Eight wires leave the side of a motor, and we need a seal that holds them and can't be pulled out or pushed in.

The motor's steel housing ends in a rim, 40 mm inside and 42 outside; count rearward from it. A plastic cap sits on the rim, 41.4 mm across with a 1.8 mm wall and 9.2 mm of depth inside. Its notch is 11.6 mm wide, ends at 7.2 and is open toward the rim. A lip on the cap, 39.8 mm across, reaches 1.3 into the housing. Inside, a circuit board's edge lies 15 mm from the axis.

Three wires of 1.6 mm cross at 1.8, spaced 3.6. Five of 1.3 mm cross at 6.0, spaced 2. Warm, sometimes damp. 10,000 a year.

A groove all round does the holding. The cap's wall fits in it on three sides and the housing's rim on the fourth, so the grommet is trapped once the cap is screwed down. Its flanges stand 1.6 mm beyond the notch and 1.3 mm past the rim, inside and outside. It reaches from 16.2 to 22.4 mm off the axis, which keeps it 1.2 mm from the circuit board.

To seal, the rubber must be squeezed. The neck in the groove is 12% larger than the notch, about 13 mm wide when free. The wire holes are smaller than their wires by about the same share: 1.4 mm for the three thick ones and 1.1 mm for the five thin ones.

EPDM stands warmth and damp. It is compression-moulded, with the halves parting at the floor of the lower groove and a slide carrying eight pins for the holes. The wires are threaded through before the grommet is laid in.

CAD program (CadQuery, mm):

```python
"""Grommet. Drawn at its free size. It grips each wire. A groove all round takes the cap's wall and the housing's rim, so it is neither pulled out nor pushed in."""

import math
import cadquery as cq

BODY_D = 42
EDGE = 0.3
MOULD_DRAFT = 2
HOUSING_END = 123
MOTOR_END = 134
PAD_PITCH = 2
CAP_D, CAP_L, CAP_WALL = 41.4, MOTOR_END - HOUSING_END, 1.8
CAP_LIP_D, CAP_LIP_L = 39.8, 1.3
GROMMET_W, GROMMET_H, GROMMET_X, GROMMET_LIP = 11.6, 7.2, (16.2, 22.4), 1.6
SQUEEZE = 0.12  # of the grommet, by the cap and round each wire
PHASE_ROW_AT, PHASE_PITCH, SIGNAL_ROW_AT = 124.8, 3.6, 129  # rows of wires, in the count that puts the rim at 123
PHASE_WIRE_D = 1.6
SIGNAL_WIRE_D = 1.3


def lean(height, draft):
    return height * math.tan(math.radians(draft))


def turned(*corners):
    """A round about Z, from the corners (diameter, z) of its half section."""
    points = [(d / 2, z) for d, z in corners]
    return cq.Workplane("XZ").polyline(points).close().revolve(360, (0, 0, 0), (0, 1, 0))


PHASE_HOLES = [PHASE_PITCH * k for k in (-1, 0, 1)]
SIGNAL_HOLES = [PAD_PITCH * k for k in (-2, -1, 0, 1, 2)]

depth = GROMMET_X[1] - GROMMET_X[0]


def cap_room():
    """The inside of the cap, open toward the motor."""
    bore, room_depth = CAP_D - 2 * CAP_WALL, CAP_L - CAP_WALL
    return turned(
        (0, -CAP_LIP_L), (bore + 2 * lean(CAP_LIP_L, MOULD_DRAFT), -CAP_LIP_L),
        (bore - 2 * lean(room_depth, MOULD_DRAFT), room_depth), (0, room_depth),
    ).faces(">Z").edges().fillet(0.5)


def cap_body():
    return turned(
        (0, -CAP_LIP_L), (CAP_LIP_D - 2 * lean(CAP_LIP_L, MOULD_DRAFT), -CAP_LIP_L), (CAP_LIP_D, 0), (CAP_D, 0),
        (CAP_D - 2 * lean(CAP_L, MOULD_DRAFT), CAP_L), (0, CAP_L))


def grommet_block(width, top, bottom=0.0):
    """The grommet or its notch in the cap's wall, drawn along the leads."""
    half = width / 2
    wide = half + lean(top - bottom, MOULD_DRAFT)
    return (
        cq.Workplane("YZ").workplane(offset=GROMMET_X[0])
        .polyline([(-wide, bottom), (wide, bottom), (half, top), (-half, top)]).close()
        .extrude(depth)
        .edges("|X").edges(">Z").fillet(1)
    )


def grommet_holes(d, places):
    return (
        cq.Workplane("YZ").workplane(offset=GROMMET_X[0])
        .pushPoints(places).circle(round(d * (1 - SQUEEZE), 1) / 2)
        .extrude(depth)
    )


cap = cap_body().cut(cap_room()).cut(grommet_block(GROMMET_W, GROMMET_H, -CAP_LIP_L))
rim = turned((CAP_LIP_D - EDGE, -CAP_LIP_L), (BODY_D, -CAP_LIP_L), (BODY_D, 0), (CAP_LIP_D - EDGE, 0))

result = (
    grommet_block(GROMMET_W + 2 * GROMMET_LIP, GROMMET_H + GROMMET_LIP, -CAP_LIP_L)
    .cut(cap)
    .cut(rim)
    .union(grommet_block(GROMMET_W * (1 + SQUEEZE), GROMMET_H * (1 + SQUEEZE)))
    .intersect(cq.Workplane("XY").cylinder(2 * CAP_L, GROMMET_X[1]), clean=True)
    .cut(grommet_holes(PHASE_WIRE_D, [(y, PHASE_ROW_AT - HOUSING_END) for y in PHASE_HOLES]))
    .cut(grommet_holes(SIGNAL_WIRE_D, [(y, SIGNAL_ROW_AT - HOUSING_END) for y in SIGNAL_HOLES]))
)
```
